Two cabins side by side in a delivery robot hold guests' meals. Each needs a clean inner box, open toward its door. Make one design serve both. Datum: the middle of the cabin's floor at the mouth.

- Contents: a bag 130 wide, 180 high and 280 deep, 4 kg, sometimes leaking.
- The box stands on a level steel shelf with M4 threads on its centre line, 40 and 270 mm behind the mouth.
- Room: 172 wide and 336 deep; 229 high, but only 222 under a door drive 50 to 76 mm behind the mouth. At 229 the door's powered crank sweeps over the front screw. The shut door's inner panel starts 2 mm in front of the mouth, 1 to 3 mm above the shelf.
- The screws can be reached only from straight above, before the roof is fitted.
- Staff wipe it out daily.
- 4,000 boxes a year.

A seamless box with round corners wipes clean, and 4,000 a year pays for a mould, so this is one ABS moulding with 3 mm walls. It is 222 high and 168 wide at the mouth, and 328 deep.

Its core draws out through the mouth, with 1° of draft on every side. The back is therefore smaller, but still about 204 × 150 mm inside, enough for the bag. In the robot the box is tipped by that same 1°, so its floor lies flat on the shelf. The ceiling then falls 2° toward the back, which clears the door drive by about 1.6 mm.

The tipping also brings the floor's front edge 1.9 mm in front of the middle of the box's mouth. With that middle on the mouth line, the holes would be 42 and 272 mm from the floor's front edge, less than 0.1 mm would be left to the shut door's panel, and the door might not close. So all four holes are 2 mm nearer the box's mouth, at 40 and 270 mm from the floor's front edge. That edge then lies on the mouth line, 2 mm from the panel, and about 4 mm stay free behind the box.

Inside, the corners have a radius of 17 mm at the mouth and about 11 at the back, and the back edge is rounded as well.

Two 4.5 mm holes in the floor take the screws. Above each, a 10 mm hole in the ceiling lets the driver through. All four are drilled in a jig on the centre line, so the box has no left or right hand and one mould does for both cabins.

The ceiling holes don't stay open: the door's crank passes about 11 mm above the inside of the front one, where a fingertip could reach it. Once the screws are in, both holes are shut from inside with 10 mm push-in plugs, whose heads keep a finger from pushing them through. They stand no more than 6 mm above the ceiling, which leaves 2 mm under the crank.

The box alone doesn't hold a leak. Its level floor has no lip at the mouth and the screw holes have no seal, so without a tray a leak runs out at the door and down through the shelf. A loose tray for each cabin is therefore asked of the tray's designer, 140 wide and 300 deep with 2 mm walls and a 10 mm rim, on 3 mm feet that clear the screw heads. The bag fits in it, and staff can lift it out to wipe it.

The model below is the box alone, without its plugs and the tray.

CAD program (build123d, mm):

```python
"""Liner. One upper cabin

The origin is the middle of the mouth, 111 mm above the brief's datum and 1.9 mm behind it; x points up and z into the cabin.
SHELF_Z, LINER_MOUTH, LINER_Y and LINER_SCREW_X are places in the robot, whose x points out of the mouth.
"""

import math
from build123d import *

WALL = 3
DRAFT = 1
SHEET_T = 2
CLEAR = {3: 3.4, 4: 4.5, 5: 5.5, 6: 6.6}
SHELF_Z = 535
SHELF_TOP = SHELF_Z + SHEET_T
LINER, LINER_MOUTH, LINER_Y, LINER_R, LINER_SCREW_X, DRIVER_HOLE = (222, 168, 328), 160, 86, 14, (-110, 120), 10


def tan(degrees):
    return math.tan(math.radians(degrees))


def polar(radius, degrees, about=(0, 0)):
    return about[0] + radius * math.cos(math.radians(degrees)), about[1] + radius * math.sin(math.radians(degrees))


def shifted(points, by, closed=True):
    """The polyline with each edge moved to its left: by one distance, or by one for each edge."""
    ends = list(zip(points, points[1:] + points[:1] if closed else points[1:]))
    lines = []
    for ((x0, y0), (x1, y1)), d in zip(ends, by if isinstance(by, list) else [by] * len(ends)):
        run = math.hypot(x1 - x0, y1 - y0)
        nx, ny = (y0 - y1) / run, (x1 - x0) / run
        lines.append((nx, ny, nx * x0 + ny * y0 + d))
    pairs = zip(lines[-1:] + lines, lines) if closed else zip(lines, lines[1:])
    corners = [((c * e - f * b) / (a * e - d * b), (a * f - d * c) / (a * e - d * b)) for (a, b, c), (d, e, f) in pairs]
    if closed:
        return corners
    first, last = [(x + a * (c - a * x - b * y), y + b * (c - a * x - b * y)) for (x, y), (a, b, c) in ((points[0], lines[0]), (points[-1], lines[-1]))]
    return [first, *corners, last]


def outline(points, radii=0, plane=Plane.XY):
    """A polygon on a plane, with one corner radius or one for each corner."""
    with BuildSketch(plane) as sketch:
        with BuildLine():
            Polyline(*points, close=True)
        make_face()
        for point, radius in zip(points, radii if isinstance(radii, list) else [radii] * len(points)):
            if radius:
                fillet(sketch.vertices().sort_by_distance((*point, 0))[0], radius)
    face = sketch.sketch.face()
    return face if face.normal_at().dot(plane.z_dir) > 0 else -face


def plan(x0, x1, y, radii, z=0):
    """A rounded rectangle at height z, from x0 to x1 and y to each side; radii is one size, or (at x0, at x1)."""
    r0, r1 = radii if isinstance(radii, tuple) else (radii, radii)
    return outline([(x0, -y), (x1, -y), (x1, y), (x0, y)], [r0, r1, r1, r0], Plane.XY.offset(z))


def block(x0, x1, y0, y1, z0, z1):
    return Solid.make_box(abs(x1 - x0), abs(y1 - y0), abs(z1 - z0), Plane((min(x0, x1), min(y0, y1), min(z0, z1))))


def pin(at, along, d, length, draft=0):
    """A round pin from a point, which narrows by its draft."""
    place = Plane(origin=at, z_dir=along)
    return Solid.make_cone(d / 2, d / 2 - length * tan(draft), length, place) if draft else Solid.make_cylinder(d / 2, length, place)


def level_edges(shape, z):
    return shape.edges().filter_by(lambda edge: all(abs(edge.position_at(t).Z - z) < 1e-4 for t in (0, 0.5, 1)))


def stepped_form(x0, x1, y, radii, rows, wall, blends=()):
    """A rounded-square body through rows of (inset, z) with a flat top, less a wall; blends round the rows' edges."""
    r0, r1 = radii if isinstance(radii, tuple) else (radii, radii)
    rows = shifted([*rows, (rows[-1][0] + 1, rows[-1][1])], -wall, closed=False)[:-1]
    with BuildPart() as part:
        loft([plan(x0 + i, x1 - i, y - i, (r0 - i, r1 - i), z) for i, z in rows], ruled=True)
        for (_, z), radius in zip(rows, blends):
            if radius:
                fillet(level_edges(part, z), radius - wall)
    return part.part


def above(z):
    return block(-400, 400, -400, 400, z, 1100)


def liner_form(wall):
    """Its mouth lies at z = 0 and x points up in the robot."""
    high, wide, deep = LINER
    rows = [(-5 * tan(DRAFT), -5), (deep * tan(DRAFT), deep)]
    return stepped_form(-high / 2, high / 2, wide / 2, LINER_R + 6, rows, wall, (0, 10))


def liner_plane(side):
    """Tipped by its draft, so that its floor lies on the shelf, with its front edge on the mouth line."""
    up = polar(1, 90 + DRAFT)
    return Plane(origin=(LINER_MOUTH + LINER[0] / 2 * up[0], side * LINER_Y, SHELF_TOP + LINER[0] / 2 * up[1]), x_dir=(up[0], 0, up[1]), z_dir=(-up[1], 0, up[0]))


def liner_holes():
    """Where its screws pass through its floor and their driver through its ceiling, each with the way out of the wall and its size. Plugs then shut those in the ceiling."""
    place, up = liner_plane(1), Vector(1, 0, -tan(DRAFT)).normalized()
    floor = [place.to_local_coords(Vector(x, LINER_Y, SHELF_TOP)) for x in LINER_SCREW_X]
    return [(at, -up, CLEAR[4]) for at in floor] + [(at + up * (LINER[0] - 2 * at.Z * tan(DRAFT)), up, DRIVER_HOLE) for at in floor]


drilled = True

with BuildPart() as part:
    add(liner_form(0))
    add(liner_form(WALL), mode=Mode.SUBTRACT)
    add(above(0), mode=Mode.INTERSECT)
    if drilled:
        add([pin(at + out, -out, d, 6) for at, out, d in liner_holes()], mode=Mode.SUBTRACT)

result = part.part
```
